Cover wanted for the valve station on a robot's forearm. The station stands on a plate that already has two walls, and the gripper's hoses and plug go through those walls, so the cover must come off without touching them.

Datum is the plate's back face, at its middle; x along the arm, y up, z outward. The top wall's outer face is at y = 69 and the rear wall's at x = −118, both 60 high. The plate's other two edges are at x = 117.5 and y = −68.5, and are open. The walls have M3 threads at z = 54: x = −90 and 20 on top, y = −20 and 40 at the rear. Fittings on the outside of the walls reach up to z = 47.5.

It has to keep out knocks, dust and most of the oil mist, and not rattle. 300 a year.

Two sides are already closed, so the cover needs full walls only at the front and underneath. On top and at the rear it has 15 mm lips that lap over the plate's walls. The lips end at z = 49, just above the fittings, so the cover lifts straight off with every hose in place.

Outside it measures 240 by 142 by 64. In 2 mm sheet the inside is 236 by 138, which brings both lips against the walls, and four M3 screws pull them tight. That stops rattling. The face stays 2 mm above the walls' ends.

It is DC01, which folds well to a 2 mm inside radius, laser-cut and bent on four sides. The corners keep a 0.5 mm gap and a 1 mm relief instead of a weld, and where the bends meet this leaves a hole of up to 3 mm. A 0.5 mm slit also stays along the plate's two open edges, and up the free end of each of its walls, where it is open as far as the lip at z = 49. Tumbling and powder coat finish it.

Left open, these holes and slits would let in dust as well as mist. Oil-proof sealant therefore fills the four corners after the coat, wiped flush inside so that the lips still lie on the plate's walls. A 5 mm square strip of self-adhesive NBR foam closes the slits, in one ring round the inside. Along the foot of each full wall it lies from z = 2 to 7, and the plate's front face at z = 3 squeezes it by 1 mm. Where it meets a wall of the plate, it turns and runs up the full wall to the cover's face, then along the face inside both of the plate's walls. On these stretches its outer side is set at y = 67 and x = −116, so that the plate walls' inner faces, at y = 66 on top and x = −115 at the rear, squeeze it by 1 mm too. Along the face it reaches down to z = 57, 3 mm below the walls' ends; without that run, dust from the slits would pass through the 2 mm over them. This closes the cover's corners and edges to dust, and it still lifts straight off.

The plate has a gap of its own, in the corner between its two walls: a 0.5 mm slit, with a hole of about 4 mm at its foot. The cover can't reach these, and dust gets in there until they are closed. The plate's designer is asked to fill both with the same sealant, flush with the walls.

The model, in CadQuery, is of the folded sheet alone, without sealant and foam:

```python
"""Box."""

import math
import cadquery as cq

CLEAR = {3: 3.4, 4: 4.5, 5: 5.5, 6: 6.6, 8: 9, 10: 11}
EAST, WEST, FAR, NEAR, DOWN = (1, 0, 0), (-1, 0, 0), (0, 1, 0), (0, -1, 0), (0, 0, -1)
BOX_L = 240
BOX_H = 142
BOX_D = 64
BOX_T = 2
TRAY_SCREW = 54
BOX_LIP = 15
BOX_TOP_SCREWS, BOX_REAR_SCREWS = (-90, 20), (-20, 40)

BOX_R, BOX_GAP, BOX_RELIEF = BOX_T, 0.5, 1  # the folded corners keep a gap and a relief, which sealant fills after the coat
BOX_TOP_CUTS, BOX_REAR_CUTS = ([(u, TRAY_SCREW) for u in places] for places in (BOX_TOP_SCREWS, BOX_REAR_SCREWS))


def wall_holes(top, rear, x, y, t):
    """Holes through the top wall, whose outside lies at y, and through the rear wall, at -x."""
    top_holes = cq.Workplane("XZ", origin=(0, y, 0)).pushPoints(top).circle(CLEAR[3] / 2).extrude(t + 0.5)
    rear_holes = cq.Workplane("YZ", origin=(-x, 0, 0)).pushPoints(rear).circle(CLEAR[3] / 2).extrude(t + 0.5)
    return top_holes.add(rear_holes).combine()


def folded(plane, half, height, t, length):
    """A bend of radius t and its wall: the outer corner lies at (half, 0), and the wall rises along the sketch's y."""
    x, y, s = half - 2 * t, 2 * t, math.sqrt(0.5)
    return (
        cq.Workplane(plane)
        .moveTo(x, 0)
        .threePointArc((x + 2 * t * s, y - 2 * t * s), (half, y))
        .lineTo(half, height)
        .lineTo(half - t, height)
        .lineTo(half - t, y)
        .threePointArc((x + t * s, y - t * s), (x, t))
        .close()
        .extrude(length / 2, both=True)
    )


edge = BOX_R + BOX_T
box = cq.Workplane("XY", origin=(0, 0, BOX_D - BOX_T)).box(
    BOX_L - 2 * edge, BOX_H - 2 * edge, BOX_T, centered=(True, True, False)
)
ends = BOX_H - 2 * (BOX_T + BOX_GAP)
for out, half, length, full, height in (
    (EAST, BOX_L / 2, BOX_H, ends, BOX_D),
    (WEST, BOX_L / 2, BOX_H, ends, BOX_LIP),
    (NEAR, BOX_H / 2, BOX_L, BOX_L, BOX_D),
    (FAR, BOX_H / 2, BOX_L, BOX_L, BOX_LIP),
):
    plane = cq.Plane(origin=(0, 0, BOX_D), xDir=out, normal=cq.Vector(*out).cross(cq.Vector(*DOWN)))
    box = box.union(folded(plane, half, height, BOX_T, length - 2 * edge))
    # the walls reach on to close the corners
    box = box.union(
        cq.Workplane(plane)
        .moveTo(half - BOX_T, edge + BOX_RELIEF)
        .rect(BOX_T, height - edge - BOX_RELIEF, centered=False)
        .extrude(full / 2, both=True)
    )

result = box.cut(wall_holes(BOX_TOP_CUTS, BOX_REAR_CUTS, BOX_L / 2, BOX_H / 2, BOX_T))
```
